This plate joins a welding robot's pedestal, drive and equipment to four linear guide blocks; 800 kg rides on it. 40 a year. Datum: midway between the rails, at the rear blocks' centre; x runs forward.
- Blocks at x 0 and 808, y ±350, each with M10 threads on 52 x 72 mm.
- Pedestal centred at x 520: M16 threads at ±255 and 0 by ±170 mm. It must return to its place after removal.
- Drive gearbox at x 60, y -237, with a 90 mm nose pointing down.
- Outrigger screws, M12, at x -20 and 80, y -50 and 245.
- A 180 mm tool opening at x 623; a cable window of 82 x 112 mm at x 65, y 150.
- Crash striker, hung below at x 365, y -190: M12 threads on 56 x 56 mm. The pedestal covers its screws' heads, so they must lie flush.
- Torch cleaner's stand, junction box, cable chain, clamps and oiling: smaller screws, placed as in the program.
- Guards: walls at y ±400, with lips 29.5 mm above the block tops.
- At the track's end, gussets reach in to y ±334. In a crash the datum comes within 60 mm of them.

Everything is located from this plate, so it must be flat on both sides. I cut it by laser from levelled S355 and grind 0.5 mm off each face, to 24 mm. That passes 5.5 mm under the guards' lips. At 794 mm wide it clears each guard wall by 3 mm.

The heads of the block screws sink into counterbores 12 mm deep, 2 mm below the surface. The pedestal is screwed from below, and two 12 mm dowel holes are reamed through plate and pedestal together, so the pair always goes back to the same place.

The plate is 1,000 mm long and begins 130 mm behind the datum. In a crash its rear end therefore passes the gussets by 70 mm. Both rear corners are notched 80 mm long, back to y ±330, and slip by with 4 mm to spare.

The gearbox hole is 95 mm, so the drive can shift to set its mesh.

CAD program (CadQuery, mm):

```python
"""Carriage plate. Origin: the middle of its underside, 370 mm ahead of the brief's datum.

The constants give the neighbours' places with x from the track's end, where that datum is at x 135."""

import math
import cadquery as cq

PITCH = {4: 0.7, 5: 0.8, 6: 1, 10: 1.5, 12: 1.75}  # ISO 261 coarse
CLEARANCE = {6: 6.6, 10: 11, 12: 13.5, 16: 18}
COUNTERSUNK = 2.24  # ISO 10642: the head over the thread
COUNTERBORE = {10: 18}
EDGE_BREAK = 0.5  # chamfer on the cut edges that a hand meets
DRILL_POINT = math.tan(math.radians(20))  # a 140 degree point's height over its radius

BEAM_W = 100
BEAM_Y = 350
BEAM_IN = BEAM_Y - BEAM_W / 2
MODULE = 3
RACK_PITCH = 10
RACK_SIDE = 29
RACK_GAP = 5
RACK_BACK = RACK_GAP - BEAM_IN
RACK_LINE = RACK_SIDE - MODULE
TROUGH_Y = -54
STRIKER_X = 500
BUFFER_Y = -190
PLATE_X, PLATE_L, PLATE_W, PLATE_T = 505, 1000, 794, 24
NOTCH_L, NOTCH_Y = 80, 330  # the rear corners pass the guards' gussets when a buffer gives
BLOCKS = [(x, y) for x in (135, 943) for y in (-BEAM_Y, BEAM_Y)]
ACCESS_D = 180  # through carriage and pedestal to the screws and the drain hose of axis 1
DOWEL_D = 12
PEDESTAL_DOWELS = ((-255, 85), (255, -85))
PEDESTAL_X = 655
PINION_TEETH = 20
PINION_R = PINION_TEETH * RACK_PITCH / math.pi / 2
DRIVE_X, DRIVE_Y = 195, RACK_BACK + RACK_LINE + PINION_R
GEARBOX_NOSE = 90
FELT_TEETH = 18
FELT_X = 95
FELT_R = FELT_TEETH * RACK_PITCH / math.pi / 2
FELT_Y = RACK_BACK + RACK_LINE + FELT_R
OILER = (300, -170)
DISTRIBUTOR_X, DISTRIBUTOR_Y, DISTRIBUTOR_H = 330, -270, 20
OIL_PITCH = 14
OIL_CROSS_X = 565
OIL_FAR_Y = 300
TUBE_CLIPS = [
    (470, DISTRIBUTOR_Y + OIL_PITCH / 2), (690, DISTRIBUTOR_Y - 1.5 * OIL_PITCH), (OIL_CROSS_X, -125), (OIL_CROSS_X, 230),
    (400, OIL_FAR_Y - OIL_PITCH / 2), (700, OIL_FAR_Y - OIL_PITCH / 2)]
SHROUD_X = 54
SHROUD_L = 194
SHROUD_Y = -188
SHROUD_LIP = 26
SHROUD_T = 2
STAND_X = 170
STAND_Y = -203
STAND_SIDE = 250
TUBE = 40
LEG = (STAND_SIDE - TUBE) / 2
STAND_FOOT_L = 36
BEARERS_Y = (-50, 245)
JUNCTION_X, JUNCTION_Y = 200, 150
JUNCTION_L = 200
JUNCTION_W = 120
GLAND_PITCH = 26
FLOOR_WINDOW = (82, 112)
CHAIN_SPACER_X = 420
BASE_X = 758
LUG_T = 1
CLAMP_BAR_X, CLAMP_BAR_DROP = 350, 42


def deck(x=0, y=0):
    """A workplane on the top of the plate."""
    return cq.Workplane("XY", origin=(x, y, PLATE_T))


def thread_depth(size, reach):
    """The depth of thread for a screw that reaches so far into the plate."""
    return math.ceil(reach + 2 * PITCH[size])


def tapped_hole(size, depth):
    """The room that a blind tapped hole takes, upwards from the underside."""
    r = size / 2
    minor = r - PITCH[size] / 2
    drilled = depth + 2 * PITCH[size]
    return (
        cq.Workplane("XZ")
        .polyline([(0, 0), (r, 0), (r, depth), (minor, depth), (minor, drilled), (0, drilled + minor * DRILL_POINT)])
        .close()
        .revolve(360, (0, 0, 0), (0, 1, 0))
        .val()
    )


half = [(PLATE_L / 2, PLATE_W / 2), (NOTCH_L - PLATE_L / 2, PLATE_W / 2), (NOTCH_L - PLATE_L / 2, NOTCH_Y), (-PLATE_L / 2, NOTCH_Y)]

plate = (
    cq.Workplane("XY", origin=(PLATE_X, 0, 0))
    .polyline(half + [(x, -y) for x, y in half[::-1]])
    .close()
    .extrude(PLATE_T)
    .faces("|Z")
    .edges()
    .chamfer(EDGE_BREAK)
)

# window for the glands
window = (
    cq.Workplane("XY", origin=(JUNCTION_X, JUNCTION_Y, 0))
    .rect(*FLOOR_WINDOW)
    .extrude(PLATE_T)
    .edges("|Z")
    .fillet(6)
)
plate = plate.cut(window)

plate = (
    plate
    # gearbox's nose
    .copyWorkplane(deck()).pushPoints([(DRIVE_X, DRIVE_Y)]).hole(GEARBOX_NOSE + 5)
    # way to axis 1
    .copyWorkplane(deck()).pushPoints([(BASE_X, 0)]).hole(ACCESS_D)
    # block screws, tightened on the rails
    .copyWorkplane(deck())
    .pushPoints([(x + i * 26, y + j * 36) for x, y in BLOCKS for i in (-1, 1) for j in (-1, 1)])
    .cboreHole(CLEARANCE[10], COUNTERBORE[10], PLATE_T - 12)
    # pedestal's dowels
    .copyWorkplane(deck(PEDESTAL_X)).pushPoints(PEDESTAL_DOWELS).hole(DOWEL_D)
    # striker screws, under the pedestal
    .copyWorkplane(deck(STRIKER_X, BUFFER_Y)).rarray(56, 56, 2, 2)
    .cskHole(CLEARANCE[12], round(COUNTERSUNK * 12, 1), 90)
    # pedestal screws, from below
    .copyWorkplane(deck(PEDESTAL_X)).rarray(255, 340, 3, 2).hole(CLEARANCE[16])
    # junction screws, from below, into blind bosses
    .copyWorkplane(deck(JUNCTION_X, JUNCTION_Y)).rarray(JUNCTION_L - 20, JUNCTION_W - 40, 2, 2).hole(CLEARANCE[6])
)

# threads that go through
plate = (
    plate
    # mount screws
    .copyWorkplane(deck(DRIVE_X, DRIVE_Y)).polarArray(130 / 2, 0, 360, 4).hole(8)
    # stand screws
    .copyWorkplane(deck(STAND_X, STAND_Y))
    .pushPoints([(-LEG, STAND_FOOT_L - LEG), (-LEG, LEG - STAND_FOOT_L), (LEG + STAND_FOOT_L, -LEG), (LEG, LEG - STAND_FOOT_L)])
    .hole(10)
    # bearer screws
    .copyWorkplane(deck()).pushPoints([(x, y) for x in (115, 215) for y in BEARERS_Y]).hole(12)
    # chain spacer screws
    .copyWorkplane(deck(CHAIN_SPACER_X, TROUGH_Y)).pushPoints([(18, -44), (18, 44)]).hole(6)
    # grease drain
    .copyWorkplane(deck()).pushPoints([(BASE_X + 104, 0)]).hole(10)
)

# blind threads in the underside: size, depth, places
shroud_x, shroud_y = SHROUD_X + SHROUD_L / 2, SHROUD_Y + SHROUD_LIP / 2 + 1
threads = [
    (6, thread_depth(6, 10 - SHROUD_T), [(shroud_x - 76, shroud_y), (shroud_x + 76, shroud_y)]),  # shroud
    (6, thread_depth(6, 10 - LUG_T), [(JUNCTION_X - GLAND_PITCH, 262)]),  # earth
    (6, thread_depth(6, 60 - (CLAMP_BAR_DROP + 10)), [(CLAMP_BAR_X, 50), (CLAMP_BAR_X, 208)]),  # clamp bar
    (5, thread_depth(5, 30 - DISTRIBUTOR_H), [(DISTRIBUTOR_X, DISTRIBUTOR_Y - 24), (DISTRIBUTOR_X, DISTRIBUTOR_Y + 24)]),  # distributor
    (4, thread_depth(4, 20 - 11), TUBE_CLIPS),  # tube clips
    (12, 14, [(FELT_X, FELT_Y)]),  # felt wheel's pin
    (10, 14, [OILER]),  # oiler
]
for size, depth, points in threads:
    tool = tapped_hole(size, depth)
    for x, y in points:
        plate = plate.cut(cq.Workplane(obj=tool.translate(cq.Vector(x, y, 0))))

# zero mark: one of the two dimples that stand in line when a joint is at zero
zero_mark = (
    cq.Workplane("XY", origin=(PLATE_X + PLATE_L / 2, BEAM_Y - 20, 6))
    .polyline([(0.5, 0), (0.5, 1.5), (-1, 1.5), (-1 - 1.5 * DRILL_POINT, 0)])
    .close()
    .revolve(360, (0, 0, 0), (1, 0, 0))
)

result = plate.cut(zero_mark).translate((-PLATE_X, 0, 0))
```
